Please design the pin that carries an idler gear on a small swinging arm. The arm moves the gear from one output to another when a toy's motor reverses.

Take the arm's inner face as zero and count toward the gear. A wave washer fills 0 to 0.5 mm; the gear, 3 mm wide with a 2.1 mm bore, runs from 0.5 to 3.5. A larger wheel turns past at 4.7 mm, and nothing may touch it. On the other side the arm and its boss are 2.0 mm thick together, with a 1.57 mm hole right through. Nothing may stand out beyond the boss.

The gear has to stay square and must not come off. It turns at about 155 rpm in grease. With the motor stalled, each of its two meshes carries 16 N along the pitch line. Yearly need: 100,000.

The gear is held from one side only, so the pin is a small cantilever with a head to keep the gear on. At this volume it is headed from C10C wire, with no turning.

The shank is 2 mm across, which gives the gear 0.1 mm of running play, and 3.5 mm long: gear plus washer. The head is 3.8 mm across and 0.7 mm thick. It ends at 4.2 mm, half a millimetre short of the passing wheel.

The tail is extruded to 1.6 mm and knurled, and is pressed into the 1.57 mm hole until the shoulder meets the arm. The shoulder sets the washer's room and squares the pin. The tail is 2.0 mm long, flush with the boss.

The weakest section is the tail at the shoulder. Both meshes together push at most 2 × 16 / cos 20° = 34 N, 2 mm away: 68 N mm / 0.40 mm³ = 170 MPa, which headed steel carries.

The part in FreeCAD (millimetres):

```python
"""Idler pin, along z with its head down. The arm's inner face is at z = 13.5, and the brief's distances toward the gear count down from there."""

import FreeCAD as App
import Part
from FreeCAD import Vector

SHAFT_D = 2
IDLER_S = 10
HUB_S = 14.3
ARM_T = 0.8
ARM_BOSS = (3.4, 1.2)
IDLER_TAIL_D = 1.6
SMALL_HEAD = (3.8, 0.7)

ARM_S = HUB_S - ARM_T


def idler_pin_profile():
    """Its knurled tail is pressed into the swing arm up to the shoulder."""
    (d, high), tail, end = SMALL_HEAD, IDLER_TAIL_D / 2, HUB_S + ARM_BOSS[1]
    return [(0, IDLER_S - high), (d / 2, IDLER_S - high), (d / 2, IDLER_S), (SHAFT_D / 2, IDLER_S), (SHAFT_D / 2, ARM_S), (tail, ARM_S), (tail, end - 0.2), (tail - 0.2, end), (0, end)]


profile = [Vector(x, 0, z) for x, z in idler_pin_profile()]

face = Part.Face(Part.makePolygon(profile + [profile[0]]))
result = face.revolve(Vector(0, 0, 0), Vector(0, 0, 1), 360)
Part.show(result)
```
